Design one shelf that serves in four places of a classroom cabinet, three in the box bay and one above the coats. That makes 4,000 a year.

It spans between two 15 mm uprights whose faces are 358.5 mm apart. Each face can be housed up to 6 mm deep. From the front plane of the uprights to the face of the back panel is 589 mm, and the back is 15 mm thick. The uprights and the back can be drilled for fixings.

The load is 230 N, spread out. Sag should stay below 1 mm. The joints also help to keep the case from racking when it is rolled. Children and teachers reach in over the front edge, and no gap or joint end should show from there.

Sag is easily met. In 15 mm birch plywood, 230 N over 358.5 mm gives about 0.14 mm, even at a cautious 6,000 N/mm². I keep 15 mm because 4 mm screws run into the ends and need wood on both sides.

Each end has a tongue 510 mm long and 6 mm deep, so the load bears on the upright and not on the screws. The shoulders on either side are 39.5 mm wide and hide the ends of the mortise. Their inside corners have the 5.5 mm radius of the routed profile.

Two pilot holes in each end and one in the rear edge take screws through the uprights and the back. The outline is symmetrical left to right, so one router program makes all 4,000. The front edges are rounded to 2 mm.

The model, in OpenSCAD:

```openscad
/*
Shelf.

The origin is midway between the uprights, 310 mm behind their front plane and at half the shelf's thickness.
The front edge faces -Y.
*/

$fn = 96;

WIDTH = 762;
DEPTH = 620;
PLY = 15;
BACK_T = PLY;
HOUSE = 6;
CORNER_R = 5.5; // routed inside corners
EASE_R = 2; // edges that a hand meets inside
BACK_INSET = 16;
TONGUE_L = 510;
INNER_X = WIDTH / 2 - PLY;
BAY_W = INNER_X - PLY / 2;
FRONT = -DEPTH / 2;
INNER_D = DEPTH - BACK_INSET - BACK_T;
INNER_Y = FRONT + INNER_D / 2;
CASE_SCREW = [4, 40];
PILOT = [[3, 2.1], [3.5, 2.5], [4, 2.8]];
JOINT_PITCH = 210;
eps = 0.01;

// Pilot hole, down from the origin, for a screw that first passes through so much of another piece.
module pilot(screw, through) {
    depth = screw[1] - through + 0.5;
    translate([0, 0, -depth])
        cylinder(d = lookup(screw[0], PILOT), h = depth + eps);
}

// Outline from above, with the tongues that enter the housings.
module outline() {
    translate([0, INNER_Y])
        offset(r = -CORNER_R)
            offset(delta = CORNER_R) {
                square([BAY_W, INNER_D], center = true);
                square([BAY_W + 2 * HOUSE, TONGUE_L], center = true);
            }
}

// Section from front to back, with the front edges eased; it runs past the back.
module section() {
    hull() {
        for (z = [-1, 1])
            translate([FRONT + EASE_R, z * (PLY / 2 - EASE_R)])
                circle(r = EASE_R);
        translate([FRONT + EASE_R, -PLY / 2])
            square([INNER_D, PLY]);
    }
}

module shelf() {
    difference() {
        intersection() {
            linear_extrude(height = PLY + 2, center = true)
                outline();
            rotate([90, 0, 90])
                linear_extrude(height = BAY_W + 2 * HOUSE + 2, center = true)
                    section();
        }

        for (side = [-1, 1], y = [-JOINT_PITCH, JOINT_PITCH])
            translate([side * (BAY_W / 2 + HOUSE), INNER_Y + y, 0])
                rotate([0, side * 90, 0])
                    pilot(CASE_SCREW, PLY - HOUSE);

        translate([0, FRONT + INNER_D, 0])
            rotate([-90, 0, 0])
                pilot(CASE_SCREW, BACK_T);
    }
}

shelf();
```
